This part holds up the membrane of a sterile syringe filter and leads the filtrate out through a male Luer slip (ISO 80369-7: tip 3.925 to 3.99 mm, 6% taper, at least 7.5 mm long), keeping back at most 0.12 ml. Measured from the membrane's outlet face, the membrane is 27 mm across and 0.12 mm thick with a 25 mm working circle; the polypropylene inlet half has its floor 0.3 mm to the inlet side, a bead on it 26.4 mm in diameter and 0.73 mm wide, and a skirt that opens 1° a side from 28.2 mm at the floor and ends 1.7 mm to the outlet side. We need 2,000,000 a year, joined to that half without adhesive, tight at 5.2 bar (285 N parting force) and fit for 121 °C, and a coloured rim will later cover everything outside the 25 mm circle.

The skirt is polypropylene, so this half is injection moulded in natural medical PP and can be welded to it.

A plug, 28.8 mm as moulded, overlaps the skirt by 0.3 mm a side, which melts under ultrasound. A 28 mm pilot ahead of it centres the halves. Inside that, a lip 0.3 mm high lands on the floor, stops the weld and centres the membrane.

Nine rings of ribs with 0.55 mm crests carry the membrane. Eight channels drain them to a bore that tapers from 2.3 to 1.2 mm at its root. Drains only 0.18 to 0.35 mm deep hold about 0.06 ml, and the bore 0.03 ml.

The wall grows from 1.8 mm at the edge to 3.4 mm at the spout, where pressure bends it most. The spout is 3.96 mm at the tip, with a 7.5 mm cone. A ring on the plug's back takes the gate, which the rim then hides.

CAD program (build123d, mm):

```python
"""Outlet half."""

from math import radians, tan
from build123d import *

MEMBRANE_D = 27  # as cut for the nominal size 30, so that the weld lies close behind the bead
OPEN_D = 25  # 4.9 cm2 of working area
CONE_ANGLE = 10
FLANGE_T = 2
DRAFT, CORNER_R, FOOT_R = 2, 0.3, 0.6
SEAT_D, LIP_H = MEMBRANE_D + 0.2, 0.3  # the lip centres the membrane and is the weld's stop
PILOT_D, PILOT_L, RAMP_L = 28, 0.5, 0.25
SKIRT_BORE = PILOT_D + 0.2
WELD_DRAFT = 1
PLUG_D = SKIRT_BORE + 0.6  # as moulded: 0.3 a side melts as it is welded
KEY_W, KEY_H = 0.9, 0.5  # a ring on the plug's back, which takes the gate and keys the rim
LUER_TAPER = 0.06  # on the diameter, ISO 80369-7
TIP_D = 3.96  # male Luer slip, ISO 80369-7
CONE_L = 7.5
TIP_Z = 13.8
BASE_D, SHOULDER_R = 5.1, 0.2
BORE_D = 2.3
BORE_ROOT_D = 1.2
RINGS, FIRST_RING_R, RING_PITCH, RIB_W = 9, 2.6, 1.1, 0.55  # the width is that of the crest
CHANNELS, CHANNEL_W = 8, 0.9
DRAIN_EDGE, DRAIN_MIDDLE, RIB_FLANK = 0.18, 0.35, 25  # shallow drains, which keep back under 0.1 ml with the bore
RIB_H, CROSS_FROM = 0.5, 0.9  # the ribs with their roots, and where the cross begins
FLANGE_D = 31.6
SLOPE, RIB_SLOPE = tan(radians(DRAFT)), tan(radians(RIB_FLANK))
KEY_Z = FLANGE_T + KEY_H


def outside(r):
    """Distance of a half's outer cone from its side of the membrane, at radius r."""
    return FLANGE_T + (OPEN_D / 2 - r) * tan(radians(CONE_ANGLE))


def on_joint(d, z):
    """The point (r, z) on a drafted face of the joint, whose diameter is d at the lip's end."""
    return d / 2 + (z + LIP_H) * tan(radians(WELD_DRAFT)), z


def corners(section, *points):
    """The corners of a section that lie at these (r, z) points."""
    return [section.vertices().sort_by_distance(point)[0] for point in points]


PLUG_CORNER = on_joint(PLUG_D, KEY_Z)
KEY_CORNER, KEY_FOOT = (PLUG_CORNER[0] - KEY_W, KEY_Z), (PLUG_CORNER[0] - KEY_W - KEY_H, FLANGE_T)
OUTLET_EDGE = [(OPEN_D / 2, FLANGE_T), KEY_FOOT, KEY_CORNER, PLUG_CORNER]

shoulder_z, pilot_z = TIP_Z - CONE_L, PILOT_L - LIP_H
foot_r = BASE_D / 2 + (shoulder_z - outside(BASE_D / 2)) * SLOPE
tip, shoulder, foot = (TIP_D / 2, TIP_Z), (BASE_D / 2, shoulder_z), (foot_r, outside(foot_r))
with BuildPart() as half:
    # Rings of ribs, rooted in the wall, whose level crests carry the membrane
    with BuildSketch(Plane.XZ), Locations([(FIRST_RING_R + ring * RING_PITCH, 0) for ring in range(RINGS)]):
        Trapezoid(RIB_W + 2 * RIB_H * RIB_SLOPE, RIB_H, 90 + RIB_FLANK, align=(Align.CENTER, Align.MIN))
    revolve(axis=Axis.Z)
    # Radial channels through the rings
    with BuildSketch(), PolarLocations(0, CHANNELS // 2, angular_range=180):
        Rectangle(FLANGE_D, CHANNEL_W)
    extrude(amount=RIB_H, taper=RIB_FLANK, mode=Mode.SUBTRACT)
    # A cross inside the first ring carries the membrane round the bore
    with BuildSketch(), PolarLocations(CROSS_FROM, 4, start_angle=180 / CHANNELS):
        Rectangle(FIRST_RING_R - CROSS_FROM, RIB_W, align=(Align.MIN, Align.CENTER))
    extrude(amount=RIB_H, taper=-RIB_FLANK)
    # Spout, cone, plug, pilot, lip, sealing land and floor
    with BuildSketch(Plane.XZ) as section:
        Polygon((BORE_D / 2, TIP_Z), tip, ((TIP_D + CONE_L * LUER_TAPER) / 2, shoulder_z), shoulder, foot, *OUTLET_EDGE,
                on_joint(PLUG_D, pilot_z + RAMP_L), on_joint(PILOT_D, pilot_z), on_joint(PILOT_D, -LIP_H),
                (SEAT_D / 2 + LIP_H * SLOPE, -LIP_H), (SEAT_D / 2, 0), (OPEN_D / 2, 0),
                (OPEN_D / 2 - DRAIN_EDGE * RIB_SLOPE, DRAIN_EDGE), (BORE_ROOT_D / 2, DRAIN_MIDDLE), align=None)
        fillet(corners(section, tip, KEY_FOOT, KEY_CORNER), CORNER_R)
        fillet(corners(section, shoulder), SHOULDER_R)
        fillet(corners(section, foot), FOOT_R)
    revolve(axis=Axis.Z)

result = half.part
```
